- Holds down the battery of a mobile hospital robot, which crosses ramps of 5 degrees and door sills.
- Datum: the middle of the battery's base.
- Battery: 6.8 kg, 197 mm long and 170 high. Its uppermost 12 mm is only 183 long.
- The battery stands in a tray, whose lips along both sides reach 20.5 mm above its base and keep it from sliding sideways.
- Terminals and a fuse block stand on top, 50 mm or more to one side of the long centreline. Nothing conductive may come near them.
- Fixing: one M5 screw beyond each end, 120 mm from the middle, on a surface level with the battery's base.
- The battery is changed on site with a hex key.
- 100 a year.

A single hoop along the centreline holds the battery down and keeps it from sliding endways, and two screws free it. It is bent from 30 × 3 mm flat bar in 5052-H32, which folds without cracking and needs no paint indoors.

At 30 mm wide, its edge stays 35 mm from the terminals and the fuse block. The legs, in their sleeve, stand 1 mm off the battery's ends, and the top runs flat above its lid at 173.5 mm.

The inside bends have a radius of 7.5 mm. They fit because the lid is shorter than the case: the curve begins just beyond its edge, so the strap doesn't ride up on the corner. The feet run out to 132 mm, which leaves metal round the 5.5 mm screw holes.

A 5 mm strip of foam rubber is stuck under the top. If the metal lay straight on the lid, an error of 0.5 mm in the height of strap or battery would leave the battery loose over door sills or hold the feet off their seat. The foam is squeezed to 3 mm, and errors of 0.5 mm in both heights leave it 2 to 4 mm, which it still fills.

All but the feet is covered by a heat-shrink sleeve with a 0.5 mm wall. While it is lifted off, a bare strap, over 200 mm long, could short the terminals, which are 100 mm apart. The bare feet can't: each is too short to reach from one terminal to the other, and they are too far apart to touch both.

CAD program (build123d, mm):

```python
"""Battery strap."""

from build123d import *

CLEARANCE = {3: 3.4, 4: 4.5, 5: 5.5, 6: 6.6, 8: 9, 10: 11}


def grid(us, vs):
    return [(u, v) for u in us for v in vs]


def both(size):
    return (-size, size)


PLATE = 3
BATTERY_L = 197
BATTERY_H = 170
STRAP_W = 30
STRAP_BOLT = 120
STRAP_R = 7.5
SLEEVE_T, FOAM_T = 0.5, 3  # heat-shrink sleeve on all but the feet, and the 5 mm foam strip under the top, as squeezed; neither is drawn
STRAP_FOOT, STRAP_LEG = STRAP_BOLT + 12, BATTERY_L / 2 + SLEEVE_T + 1
WAYS = {"+X": Rot(0, 90, 0), "-X": Rot(0, -90, 0), "+Y": Rot(-90, 0, 0), "-Y": Rot(90, 0, 0), "+Z": Rot(0, 0, 0), "-Z": Rot(180, 0, 0)}
HANGING = (Align.CENTER, Align.CENTER, Align.MAX)
CUT = Mode.SUBTRACT


def on(way, level, points):
    """Places on the face that looks along way at that level; points are the two other coordinates, in the order x, y, z."""
    k = "XYZ".index(way[1])
    return [Pos(*p[:k], level, *p[k:]) * WAYS[way] for p in points]


def drill(places, d, depth):
    with Locations(*places):
        Cylinder(d / 2, depth, align=HANGING, mode=CUT)


def clear(places, thread, depth):
    drill(places, CLEARANCE[thread], depth)


def outline(points, plane=Plane.XY):
    """A sketch through points (u, v) or (u, v, corner radius)."""
    with BuildSketch(plane) as sketch:
        with BuildLine():
            Polyline(*[p[:2] for p in points], close=True)
        make_face()
        for u, v, radius in (p for p in points if len(p) > 2):
            fillet(sketch.vertices().sort_by_distance((u, v, 0))[0], radius)
    return sketch.sketch


def folded(points, thickness, radius, plane):
    """The section of a folded sheet: one face runs through points, the metal lies to their left, radius is inside the bends."""
    ways = [(Vector(*b) - Vector(*a)).normalized() for a, b in zip(points, points[1:])]
    lefts = [Vector(-w.Y, w.X) for w in ways]
    near, far = [], []
    for k, p in enumerate(points):
        a, b = lefts[max(k - 1, 0)], lefts[min(k, len(lefts) - 1)]
        q, turn = Vector(*p) + (a + b) * thickness / (1 + a.dot(b)), a.cross(b).Z
        radii = ((), ()) if abs(turn) < 1e-9 else ((radius + thickness,), (radius,))[:: 1 if turn > 0 else -1]
        near.append((*p, *radii[0]))
        far.append((q.X, q.Y, *radii[1]))
    return outline(near + far[::-1], plane)


def across(sketch, half, mode=Mode.ADD):
    extrude(sketch, amount=half, both=True, mode=mode)


foot, leg, top = STRAP_FOOT, STRAP_LEG, BATTERY_H + FOAM_T + SLEEVE_T
with BuildPart() as strap:
    across(folded([(-foot, 0), (-leg, 0), (-leg, top), (leg, top), (leg, 0), (foot, 0)], PLATE, STRAP_R, Plane.XZ), STRAP_W / 2)
    clear(on("+Z", PLATE, grid(both(STRAP_BOLT), (0,))), 5, PLATE)

result = strap.part
```
